- Carries a press die's upper half under a slide of 1,050 x 750 mm with 22 mm T-slots and M20 bolts.
- Datum: exit end, strip centreline, back. Slashes list alternatives.
- Plate stacks: x=12–894, y=±184, notched at y=0 for the clamp nuts, to x=70 and from x=868. M10: (35,±118) (200/380,±165) (550,±145) (588,±128) (697,±160) (878,±125). 10 mm dowels: (100,-165) (480,165) (771,±165).
- 38 mm guide posts pass at (65,±244) (865,-244) (861,241); around each, M10 at (±50,±22), 8 mm dowels at (±50,0).
- Stop posts, 34/11 mm feet, 200 kN each, M10 pulling 35 kN: (238/704,±260).
- Lugs, M16: (162/772,±224/±264). Guards, M8: (271/506,±224.7) (656,±230.7).
- Bending punches, M8: (151,±99) (166,±111); M10: (257.5,±97) (289,±105) (397,±110) (430,±117).
- Reach screw heads, up to 13 mm wide, at (136,-4) (170,4) (66,±46) (122,±66/±88) (704,±14) (794/827,-114) (648,-90/-109) (650,101) (672,115) (768,±59).
- 32 mm springs, z=19–103: (90,±95) (212/472,±115) (340,±120) (98/250/380/500,0).
- 16 mm stripper bolts, 10 mm heads from z=33, sinking 18: (130/446,±169) (222,±44) (542,±50) (53,±77); from z=34: (628/844,±163) (598,±57) (812,15) (749,-24).
- Other parts: 260 kg; hoist: 500 kg. One yearly.

Everything in this half hangs on one plate, which must also stay within the hoist limit. It is milled from C45, ground on both faces and painted only on its edges.

At 930 x 566 mm it leaves 99 mm beside each side of the stacks for guides, stop posts and lugs. It is 45 mm thick. Another 15 mm would add 930 x 566 x 15 mm of steel, 62 kg before holes, and use up nearly all the hoist has left.

Under a stop post, 200 kN on 813 mm2 is 246 MPa. The screw adds 35 kN / 813 mm2 = 43 MPa. The total of 289 MPa is just under the 305 MPa yield of soft C45, if the four posts share evenly.

Spring pockets are 26 mm deep. The bolt heads sit in 26 mm counterbores from the back, and after 18 mm of travel they still lie at least 5 mm inside the plate. Screw access holes are 15 mm. Six 24 mm slots take the clamp bolts. The front edge has a blind 18 mm hole.

CAD program (CadQuery, mm):

```python
"""Shoe."""

import cadquery as cq

FRONT, REAR = -1, 1
SIDES = (FRONT, REAR)


def on(side, points):
    """Places of the rear side, put on the given side."""
    return [(x, side * y, *turn) for x, y, *turn in points]


def both(*points):
    return on(FRONT, points) + on(REAR, points)


def spread(points, seats):
    """The holes of a block at each of its seats (x, y, turned by 0 or 180)."""
    return [(x + (-u if turn else u), y + (-v if turn else v)) for x, y, turn in seats for u, v in points]


TRAVEL = 14
RESERVE = 4  # left behind the strippers at the bottom of the stroke, for sharpening, thick strip or a slug
GAP = TRAVEL + RESERVE
SHOE_L, SHOE_W, SHOE_T, SHOE_R, SHOE_EDGE = 930, 566, 45, 5, 2
RISER_T, BACKING_T, PUNCH_PLATE_T = 31, 12, 28  # division of the stacks
FORM_BACKING_Z = SHOE_T
FORM_PLATE_Z = FORM_BACKING_Z + BACKING_T
FORM_PUNCH_Z = FORM_PLATE_Z + PUNCH_PLATE_T
CARRIER_Z = FORM_PUNCH_Z + GAP
CUT_BACKING_Z = SHOE_T + RISER_T
CUT_PLATE_Z = CUT_BACKING_Z + BACKING_T
STRIPPER_Z = CUT_PLATE_Z + PUNCH_PLATE_T + GAP
DOWEL_GRIP = 0.01
SLOT_W, SIDE_SLOTS, END_SLOT_IN = 24, both((317, 238), (SHOE_L - 317, 238)), 26  # from each end of the shoe to the centre of its slot's round end
SOCKET, SOCKET_D, SOCKET_DEPTH = (707, -SHOE_W / 2, SHOE_T / 2), 18, 10  # a blind hole in the front edge
GUIDE_IN, GUIDE_Y, GUIDE_KEY = 65, 244, (4, 3)  # the rear guide at the entry is set in: the half goes onto its posts one way only
GUIDES = [(GUIDE_IN, -GUIDE_Y), (SHOE_L - GUIDE_IN, -GUIDE_Y), (GUIDE_IN, GUIDE_Y), (SHOE_L - GUIDE_IN - GUIDE_KEY[0], GUIDE_Y - GUIDE_KEY[1])]
POST_CLEARANCE = 50
HOLDER_SCREWS = both((-50, 22), (50, 22))
HOLDER_DOWELS = [(-50, 0), (50, 0)]  # blind in the holder, and reamed from the back of the shoe
POSTS = both((238, 260), (704, 260))
LUG_X, LUG_Y = (162, 772), 244
LUG_SCREWS = both((0, 20))
GUARD_Y, GUARD_T = {"Long guard": 194, "Short guard": 200}, 2.66
FEET_X = {"Long guard": (271, 506), "Short guard": (656,)}
FOOT_HOLE = 28
SPRING_HOLE = 32
SPRING_POCKET = 26
FORM_SPRINGS = both((90, 95), (212, 115), (340, 120), (472, 115)) + [(x, 0) for x in (98, 250, 380, 500)]
BOLT_D = 16
BOLT_HEAD_D = 24
CUT_BOLT_L = 100
FORM_BOLT_L = 70
PAD_BOLTS, EXIT_BOLTS = both((222, 44), (542, 50)), both((53, 77))
FORM_BOLTS = both((130, 169), (446, 169)) + PAD_BOLTS + EXIT_BOLTS
CUT_BOLTS = both((628, 163), (844, 163), (598, 57)) + [(812, 15), (749, -24)]
FORM_SCREWS, FORM_DOWELS = both((35, 118), (200, 165), (380, 165), (550, 145)), [(100, -165), (480, 165)]
CUT_SCREWS, CUT_DOWELS = both((588, 128), (697, 160), (878, 125)), both((771, 165))
ACCESS_D = 15  # through shoe and riser to the screws of the shaped punches, which then draw out through the stripper

SLOT_SCREW, END_SCREW = [(768, 59)], [(66, 46)]
TRIMS = {
    "Centre punch": both((704, 14)),
    "Pitch punch": [(794, -114), (827, -114)],
    "Front wing punch": [(648, -90), (648, -109)],
    "Rear wing punch": [(650, 101), (672, 115)],
    "Front slot punch": on(FRONT, SLOT_SCREW),
    "Rear slot punch": SLOT_SCREW,
    "Parting punch": [(136, -4), (170, 4)],
    "Front end punch": on(FRONT, END_SCREW),
    "Rear end punch": END_SCREW,
}
# thread and screws of the forming punches of the rear side
FORMS = {
    "flange": (8, [(151, 99), (166, 111)]),
    "tab": (10, [(257.5, 97), (289, 105)]),
    "step": (10, [(397, 110), (430, 117)]),
}
WIPERS = both((122, 77, 0))
WIPER_SCREWS = both((0, 11))
THREAD_PITCH = {8: 1.25, 10: 1.5, 16: 2}
TAP_DRILL = {8: 6.8, 10: 8.5, 16: 14}
DOWEL_IN = {10: 22}  # how far a dowel stands in the plate below

GUIDE_SEATS = [(x, y, 0) for x, y in GUIDES]
LUGS = [(x, side * LUG_Y, 90 + 90 * side) for side in SIDES for x in LUG_X]
FEET = [(x, side * (GUARD_Y[name] + GUARD_T), 90 + 90 * side) for name, xs in FEET_X.items() for side in SIDES for x in xs]
FOOT_SCREWS = spread([(0, -FOOT_HOLE)], FEET)
ACCESS = [place for screws in TRIMS.values() for place in screws] + spread(WIPER_SCREWS, WIPERS)


def holes(d, at, depth=SHOE_T, back=False):
    """Flat-bottomed holes, through unless a depth is given, which may be measured from the back."""
    z = 0 if back else SHOE_T - depth
    return cq.Workplane("XY", origin=(0, 0, z)).pushPoints(at).circle(d / 2).extrude(depth)


def tapped(body, m, at, depth):
    return (
        body
        .cut(holes(TAP_DRILL[m], at, depth + 3 * THREAD_PITCH[m]))
        .cut(holes(m, at, depth))
    )


def dowel_seats(body, d, at):
    """Reamed under size, with a smaller hole right through to knock the dowel out."""
    return body.cut(holes(d - DOWEL_GRIP, at, DOWEL_IN[d] + 1)).cut(holes(d - 2, at))


def shoe_shape():
    side_slots = cq.Workplane("XY")
    for x, y in SIDE_SLOTS:
        edge_y = SHOE_W / 2 if y > 0 else -SHOE_W / 2
        side_slots = side_slots.union(
            cq.Workplane("XY", origin=(x, edge_y, 0))
            .slot2D(2 * abs(edge_y - y) + SLOT_W, SLOT_W, 90)
            .extrude(SHOE_T)
        )
    end_slots = (
        cq.Workplane("XY")
        .pushPoints([(0, 0), (SHOE_L, 0)])
        .slot2D(2 * END_SLOT_IN + SLOT_W, SLOT_W)
        .extrude(SHOE_T)
    )
    return (
        cq.Workplane("XY")
        .box(SHOE_L, SHOE_W, SHOE_T, centered=(False, True, False))
        .cut(side_slots)
        .cut(end_slots)
        .edges("|Z")
        .edges("<X or >X or <Y or >Y")
        .fillet(SHOE_R)
    )


shoe = (
    cq.Workplane("XY")
    .box(SHOE_L, SHOE_W, SHOE_T, centered=(False, True, False))
    .faces("<Z or >Z")
    .edges()
    .chamfer(SHOE_EDGE)
    .intersect(shoe_shape())
)

shoe = (
    shoe
    .cut(holes(POST_CLEARANCE, GUIDES))
    .cut(holes(SPRING_HOLE, FORM_SPRINGS, SPRING_POCKET))
    .cut(holes(BOLT_D + 1, FORM_BOLTS + CUT_BOLTS))
    .cut(holes(ACCESS_D, ACCESS))
    .cut(holes(BOLT_HEAD_D + 2, FORM_BOLTS, CARRIER_Z - FORM_BOLT_L, back=True))
    .cut(holes(BOLT_HEAD_D + 2, CUT_BOLTS, STRIPPER_Z - CUT_BOLT_L, back=True))
)

shoe = tapped(shoe, 10, FORM_SCREWS + CUT_SCREWS + POSTS + spread(HOLDER_SCREWS, GUIDE_SEATS), 24)
shoe = tapped(shoe, 16, spread(LUG_SCREWS, LUGS), 31)
shoe = tapped(shoe, 8, FOOT_SCREWS, 17)
for m, screws in FORMS.values():
    shoe = tapped(shoe, m, both(*screws), 19)

shoe = dowel_seats(shoe, 10, FORM_DOWELS + CUT_DOWELS)
shoe = shoe.cut(holes(8 - DOWEL_GRIP, spread(HOLDER_DOWELS, GUIDE_SEATS)))

socket = cq.Workplane("XZ", origin=SOCKET).circle(SOCKET_D / 2).extrude(-SOCKET_DEPTH)

result = shoe.cut(socket)
```
